Two battery packs ride on a tray under a cargo drone. Design the cover for top, front and both sides; a flat hinged door closes the rear. Datum: centre of the tray's underside, rear at +y.

- The tray's rims stand at x = ±137.5 and y = -145.5, with M4 threads 11 mm up and 124 mm each side of the middle on those three sides.
- The packs fill x = ±130, y = ±138, up to z = 142.5. They need cooling air.
- The door's inner face is at y = 147. Its lock swings a tongue, 16 mm wide, up to z = 157, which must hook behind an edge 1.5 mm thick lying against the door.
- The aircraft's legs pass at y = ±125. Their inner sides are 144 mm from the middle at z = 162, and further out below.

It must come off for repair. Rain and salt air; 100 a year.

At 100 a year this is a sheet job: one blank of 5052, 1.52 mm thick, laser cut and bent four times. The alloy bends well at a 1.6 mm inside radius and stands salt air.

The hood is 278 mm wide, 294 long and 162 high. That goes over the tray's rims without play, since both measure 275 mm there; the thin walls spring out by the few tenths that a bend may be off. It leaves 7.5 mm beside the packs and 18 above them, and clears the legs by 5 mm. The walls are separate flanges with open corners, so nothing is welded.

At the rear the top turns down in a 13 mm lip. It reaches from z = 162 to 149, so the lock's tongue has 8 mm to hook behind, and it stiffens the open edge.

Slots 11 mm wide fan across the walls and run in chevrons over the top. They let air to the packs and take out weight. Six 4.5 mm holes match the tray's threads, and their screws release the hood for repair.

The model, in CadQuery:

```python
"""Cage hood. Here z = 0 is the underside of its top, 160.48 mm above the tray's underside."""

import math
import cadquery as cq

CLEAR = {3: 3.4, 4: 4.5, 5: 5.5, 6: 6.6}  # ISO 273 clearance holes
CAGE_W, CAGE_L, CAGE_H, SHEET, BEND_R = 278, 294, 162, 1.52, 1.6
TRAY_SCREW_Z = 11
HOOD_LIP = 13
TRAY_SCREW_AT = 124
SLOT_W, WALL_SLOT_FIRST, WALL_SLOT_PITCH, WALL_SLOT_SHIFT, WALL_SLOT_ZS = 11, 18, 37, 26, (13, 56)
WALL_HOLE_D, WALL_HOLE_Z = 7, 62
TOP_SLOT_SPINE, TOP_SLOT_EDGE, TOP_SLOT_PITCH = 16, 120, 45
TOP_CORNER_SLOTS = [((64, -112), (74, -122)), ((81, -93), (110, -122)), ((99, -74), (120, -95))]
BEND_OUT = BEND_R + SHEET


def slanted_slots(outline, lines):
    for a, b in lines:
        angle = math.degrees(math.atan2(b[1] - a[1], b[0] - a[0]))
        outline = outline.moveTo((a[0] + b[0]) / 2, (a[1] + b[1]) / 2).slot2D(math.dist(a, b) + SLOT_W, SLOT_W, angle)
    return outline


def wall_slots(outline, ranks=range(3)):
    """Four groups of slots that fan out from a wall's middle."""
    starts = [WALL_SLOT_FIRST + k * WALL_SLOT_PITCH for k in ranks]
    return slanted_slots(outline, [((u * x, v * WALL_SLOT_ZS[0]), (u * (x + WALL_SLOT_SHIFT), v * WALL_SLOT_ZS[1])) for x in starts for u in (1, -1) for v in (1, -1)])


def top_slots(outline):
    """Chevrons that point to the nose, and short slots that run toward the two front corners."""
    starts = [-TOP_SLOT_EDGE + k * TOP_SLOT_PITCH for k in range(6)]
    runs = [min(TOP_SLOT_EDGE - TOP_SLOT_SPINE, TOP_SLOT_EDGE - y) for y in starts]
    lines = [((TOP_SLOT_SPINE, y), (TOP_SLOT_SPINE + run, y + run)) for y, run in zip(starts, runs)] + TOP_CORNER_SLOTS
    return slanted_slots(outline, [tuple((s * x, y) for x, y in line) for line in lines for s in (1, -1)])


def flange(heading, reach, width, height, holes=(), hole_d=None, slotted=False):
    """A flange and its bend, which starts at reach; its height and its holes (x, y) are measured from the outside of the base."""
    face = (
        cq.Workplane("YZ", origin=(reach + BEND_R, 0, SHEET - height / 2))
        .moveTo(0, -BEND_OUT / 2)
        .rect(width, height - BEND_OUT)
    )
    if holes:
        face = face.pushPoints([(x, height / 2 - y) for x, y in holes]).circle(hole_d / 2)
    if slotted:
        face = wall_slots(face).moveTo(0, WALL_HOLE_Z).circle(WALL_HOLE_D / 2)
    sheet = face.extrude(SHEET).edges("|X").edges("<Z").fillet(2)

    c = math.sqrt(0.5)
    bend = (
        cq.Workplane("XZ", origin=(reach, 0, -BEND_R))
        .moveTo(0, BEND_R)
        .lineTo(0, BEND_OUT)
        .threePointArc((BEND_OUT * c, BEND_OUT * c), (BEND_OUT, 0))
        .lineTo(BEND_R, 0)
        .threePointArc((BEND_R * c, BEND_R * c), (0, BEND_R))
        .close()
        .extrude(width / 2, both=True)
    )
    return bend.union(sheet).rotate((0, 0, 0), (0, 0, 1), heading)


x, y, low = CAGE_W / 2 - BEND_OUT, CAGE_L / 2 - BEND_OUT, CAGE_H - TRAY_SCREW_Z
screws = [(s * TRAY_SCREW_AT, low) for s in (1, -1)]

result = (
    top_slots(cq.Workplane("XY").rect(2 * x, 2 * y))
    .extrude(SHEET)
    .union(flange(90, y, 2 * x, HOOD_LIP))
    .union(flange(0, x, 2 * y, CAGE_H, screws, CLEAR[4], slotted=True))
    .union(flange(180, x, 2 * y, CAGE_H, screws, CLEAR[4], slotted=True))
    .union(flange(-90, y, 2 * x, CAGE_H, screws, CLEAR[4], slotted=True))
)
```
